An oven door stands on a pin at its lower corner. This part holds the upper corner upright and lets it turn through 180 degrees.

- Pivot axis: 60 mm in front of the case's front plate and 15 inside the door's edge.
- Door: 31 thick, its face 70 in front of the plate, which leaves 39 mm free behind it.
- A flanged bronze bush, 10.04 outside and 3 long, guides the door's bolt. Its 1 mm flange lies underneath and must clear the door's top edge by 0.5.
- Front plate: three M5 threads in a level row, 14.5 apart, 16.5 below the door's top edge; the middle one is 15.5 from the pivot, toward the door's middle.
- Load: the 7.5 kg door pulls with 36 N the way it points. A 100 N push on the open door's handle adds 56 N toward the front plate.
- It is fitted after the door, from above, in a dry laboratory.
- 2,000 a year.

No weight rests here, only a sideways pull of some tens of newtons, so a bent plate of 3 mm is enough. That is also the length of the bush.

The plate reaches 69 mm forward over the door, 1 mm short of its face, and leaves 4 mm of metal in front of the bush. Its underside lies 1.5 above the door: 1 for the bush's flange and 0.5 of air. The leaf hangs down 30 mm in the free space behind the door, where it reaches the screws and is hidden with the door shut.

I laser cut and fold it from 304, which needs no paint that a turning door could rub off. The bush's seat is cut 1 mm small and then bored to 10, since a press fit of 0.04 asks for more than a laser's edge. The three screw holes are 6 mm, which lets the hinge shift by 0.5 to set the door upright. The front corners are rounded to R5.

The model, in CadQuery:

```python
"""Upper hinge.

Origin: on the front plate's face, straight above the middle screw, level with the hinge's top face, which lies 4.5 above the door's top edge.
Seen from the front, x runs to the right, y back and z up. PIVOT_X and HINGE_X are counted from the case's left side.
"""

import cadquery as cq

PIVOT_X = 570
PIVOT_Y = -60
SHOULDER_D = 8
BUSH_WALL = 1
UPPER_SEAT = SHOULDER_D + 2 * BUSH_WALL
HINGE_X = 554.5
HINGE_W = 53
HINGE_REACH = 69
HINGE_LEAF = 30
HINGE_T = 3
HINGE_R = 5
HINGE_SCREW_PITCH, HINGE_SCREW_DROP = 14.5, 21
WIDE = {4: 5, 5: 6, 6: 7}  # across bends and welds

pivot_d = UPPER_SEAT
t = HINGE_T

# Section of folded sheet, inner radius t
part = (
    cq.Workplane("YZ")
    .moveTo(0, -HINGE_LEAF)
    .lineTo(0, -2 * t)
    .tangentArcPoint((-2 * t, 0), relative=False)
    .lineTo(-HINGE_REACH, 0)
    .lineTo(-HINGE_REACH, -t)
    .lineTo(-2 * t, -t)
    .tangentArcPoint((-t, -2 * t), relative=False)
    .lineTo(-t, -HINGE_LEAF)
    .close()
    .extrude(HINGE_W / 2, both=True)
)
part = part.edges("|Z and <Y").fillet(HINGE_R)
part = (
    part.faces(">Z")
    .workplane(origin=(0, 0, 0))
    .pushPoints([(PIVOT_X - HINGE_X, PIVOT_Y)])
    .hole(pivot_d)
)

screws = (
    cq.Workplane("XZ")
    .pushPoints([(i * HINGE_SCREW_PITCH, -HINGE_SCREW_DROP) for i in (-1, 0, 1)])
    .circle(WIDE[5] / 2)
    .extrude(t)
)

result = part.cut(screws)
```
